- Two of these, one on each side of a digit, form the hinge between two printed resin cuffs.
- Datum: the inner face of the tip cuff's wall, against which the finger lies. Outward from it come the wall to 1.6 mm, a gap to 1.8 mm, and the first cuff's ear to 3.6 mm.
- Both have 4.0 mm bores. The wall may be pocketed 0.5 mm deep from inside. The ear is recessed 0.6 mm deep from outside, 5.7 mm wide.
- The ear turns on the pin, and the pin stays still in the wall.
- Nothing may stand out on either face.
- Load: about 41 N on each pin at motor stall.
- The cuffs must come apart for replacement, with a screwdriver from outside.
- 200 a year.

With 3.6 mm for everything and skin on one side, the pin has to be short, flush and unable to turn.

Its head is 0.5 mm thick and fills the wall's pocket. Two flats, 4.5 mm apart on a 5.5 mm head, lock it there, so no tool is needed beside the finger. The 3.96 mm shank runs 2.6 mm on and ends 3.1 mm from the datum. An M2 screw with a 0.5 mm head then seats on its end and finishes level with the ear. The ear's recess leaves 0.1 mm under the screw's head, so the ear turns freely.

The pin is tapped right through, as a blind thread would be too short. A 3 mm screw stops 0.1 mm short of the skin side.

The wide shank is for the resin: 41/(3.96 x 1.2) = 9 MPa on the ear. Turned stainless steel gives a smooth journal; the flats are milled. The 303 chosen so far won't do: the sulphur that makes it easy to turn also lets it pit in sweat and give off nickel, which can cause a rash, and the head lies on the skin. The pins must be made of 316L, which turns more slowly but stands sweat and gives off very little nickel.

The model, in OpenSCAD:

```openscad
// Joint pin. Its head lies flush in the tip cuff's wall, where its flats keep it from turning; its screw seats on its end.
// Its origin is under its head, 0.5 mm outward from the wall's inner face, and z points outward.

$fn = 96;
eps = 0.01;

WAFER_H = 0.5;
TIP_WALL = 1.6;
EAR_T = 1.8;
EAR_PLAY = 0.2;
JOURNAL_D = 3.96;
JOURNAL_CHAMFER = 0.1;
JOURNAL_L = EAR_PLAY + EAR_T - WAFER_H;
JOINT_HEAD_D = 5.5;
JOINT_HEAD_H = 0.5;
JOINT_FLATS = 4.5;
JOINT_PIN_L = TIP_WALL - JOINT_HEAD_H + JOURNAL_L;

module joint_head_face() {
    intersection() {
        circle(d = JOINT_HEAD_D);
        square([2 * JOINT_HEAD_D, JOINT_FLATS], center = true);
    }
}

module journal() {
    translate([0, 0, -eps])
        cylinder(d = JOURNAL_D, h = JOINT_PIN_L - JOURNAL_CHAMFER + eps);
    translate([0, 0, JOINT_PIN_L - JOURNAL_CHAMFER])
        cylinder(d1 = JOURNAL_D, d2 = JOURNAL_D - 2 * JOURNAL_CHAMFER, h = JOURNAL_CHAMFER);
}

module pin() {
    difference() {
        union() {
            translate([0, 0, -JOINT_HEAD_H])
                linear_extrude(JOINT_HEAD_H)
                    joint_head_face();
            journal();
        }
        translate([0, 0, -JOINT_HEAD_H - eps])
            cylinder(r = 1, h = JOINT_HEAD_H + JOINT_PIN_L + 2 * eps);  // M2
    }
}

pin();
```
